An indoor airship that flies at 1 m/s needs a fixed fin low on each flank, 24 a year, as light as can be. In the fin's plane, with x forward and y outward, the hull's skin passes through (0, −9), (200, 24) and (400, 41) mm, and the fin must not rub on it. Two feet on the hull, at x = 60 and 340, grip a sheet 4 mm thick. Cord stays pull at (−62, 598) and (100, 598), each through an eyelet 8 mm round with a socket 7 wide that reaches 12 mm from the eyelet's centre. From each socket a carbon tube, 4 mm outside and 585 long, runs toward a foot, the aft tube to the one at x = 60 and the fore tube to the one at x = 340, and has to lie within the fin's thickness. Air loads are about 0.1 N; knocks in handling are worse.

With 0.1 N of air load, weight decides: 4 mm foam sheet, the thickness that the feet grip, cut flat by laser. The foam only fills the outline; the two carbon tubes carry the stays' pull to the feet.

Each tube gets a slot 3.8 mm wide, so the foam grips its 4 mm while the glue sets. The slots are 2 mm longer than the tubes. At the outer end each opens into a cut-out of the eyelet's own shape, an 8 mm circle with a 7 mm wide socket.

The root edge is an arc that keeps 10 mm off the skin, because the hull's shape changes with its gas pressure. From a root of about 400 mm the fin tapers to 190 at y = 612, which leaves 14 mm of foam outside the eyelets' centres. The tip's corners are rounded to 6 mm.

The part in CadQuery (millimetres):

```python
"""Side fin. The brief's x = 0 is at x = -1414 here; y is the same, and z = 0 is the middle of the sheet."""

import math
import cadquery as cq

X, Y, Z = cq.Vector(1, 0, 0), cq.Vector(0, 1, 0), cq.Vector(0, 0, 1)
TAIL_X, NOSE_X = -1985, 1570
HULL_WIDE = (1070, 840, 760, 730, 765)
HULL_HIGH = (745, 510, 575, 710, 685)
HULL_MID = (2738, 2974, 3028, 2982, 2900)
FIN_T = 4
FIN_GAP = 10
FIN_CORNER = 6
STAY_INSET = 14
ROD_SLOT = 3.8
EYELET_D = 8
EYELET_SOCKET = 7
EYELET_L = 12
FIN_SPARS = (585, 585)  # aft and fore, each from a stay's eyelet into a foot
SIDE_FIN_AT, SIDE_FIN_DROOP = (620, 2640), 12
SIDE_FIN_ROOT, SIDE_FIN_TIP = (-1414, -1014), ((-1497, 612), (-1307, 612))
SIDE_FIN_SPANS = (-300, 400)  # a span inside the hull and one outside it
FOOT_INSET = 60


def fair(values, u):
    n = len(values) - 1
    return sum(v * math.comb(n, k) * u**k * (1 - u) ** (n - k) for k, v in enumerate(values))


def outside(p):
    """Above zero outside the hull, below zero inside it."""
    u = (p.x - TAIL_X) / (NOSE_X - TAIL_X)
    return (p.y / fair(HULL_WIDE, u)) ** 2 + ((p.z - fair(HULL_MID, u)) / fair(HULL_HIGH, u)) ** 2 - 4 * u * (1 - u)


def normal(p):
    return cq.Vector(*(outside(p + d) - outside(p - d) for d in (X, Y, Z))).normalized()


def pierce(inner, outer):
    """Where the line from a point inside the hull to one outside it passes the skin."""
    for _ in range(30):
        middle = (inner + outer) * 0.5
        inner, outer = (middle, outer) if outside(middle) < 0 else (inner, middle)
    return inner


def side_fin_plane():
    droop = math.radians(SIDE_FIN_DROOP)
    span = cq.Vector(0, math.cos(droop), -math.sin(droop))
    return cq.Plane((0, *SIDE_FIN_AT), xDir=X, normal=X.cross(span))


def fin_root(x):
    """The point in the fin's plane that is FIN_GAP square off the hull from where the plane meets it at x."""
    plane = side_fin_plane()
    p = pierce(*(plane.toWorldCoords((x, span)) for span in SIDE_FIN_SPANS))
    n = normal(p)
    off = (n - plane.zDir * n.dot(plane.zDir)).normalized()
    root = plane.toLocalCoords(p + off * FIN_GAP)
    return root.x, root.y


def stay_holes():
    (x0, s0), (x1, s1) = SIDE_FIN_TIP
    return [(x0 + 1.5 * STAY_INSET, s0 - STAY_INSET), (x1 - STAY_INSET / 2, s1 - STAY_INSET)]


aft, fore = SIDE_FIN_ROOT
root = [fin_root(x) for x in (aft, (aft + fore) / 2, fore)]
feet = [fin_root(x) for x in (aft + FOOT_INSET, fore - FOOT_INSET)]

fin = (
    cq.Workplane("XY")
    .moveTo(*root[0])
    .threePointArc(root[1], root[2])
    .lineTo(*SIDE_FIN_TIP[1])
    .lineTo(*SIDE_FIN_TIP[0])
    .close()
    .extrude(FIN_T / 2, both=True)
    .edges("|Z")
    .edges(">Y")
    .fillet(FIN_CORNER)
)

for hole, foot, length in zip(stay_holes(), feet, FIN_SPARS):
    # x runs from the eyelet toward the foot
    spar = cq.Plane((*hole, 0), xDir=(foot[0] - hole[0], foot[1] - hole[1], 0), normal=(0, 0, 1))
    eyelet = cq.Workplane(spar).circle(EYELET_D / 2).extrude(FIN_T, both=True)
    socket = cq.Workplane(spar).box(EYELET_L, EYELET_SOCKET, 2 * FIN_T, centered=(False, True, True))
    rod = (
        cq.Workplane(spar)
        .center(EYELET_D / 2 - 1, 0)
        .box(length + 2, ROD_SLOT, 2 * FIN_T, centered=(False, True, True))
    )
    fin = fin.cut(eyelet).cut(socket).cut(rod)

result = fin
```
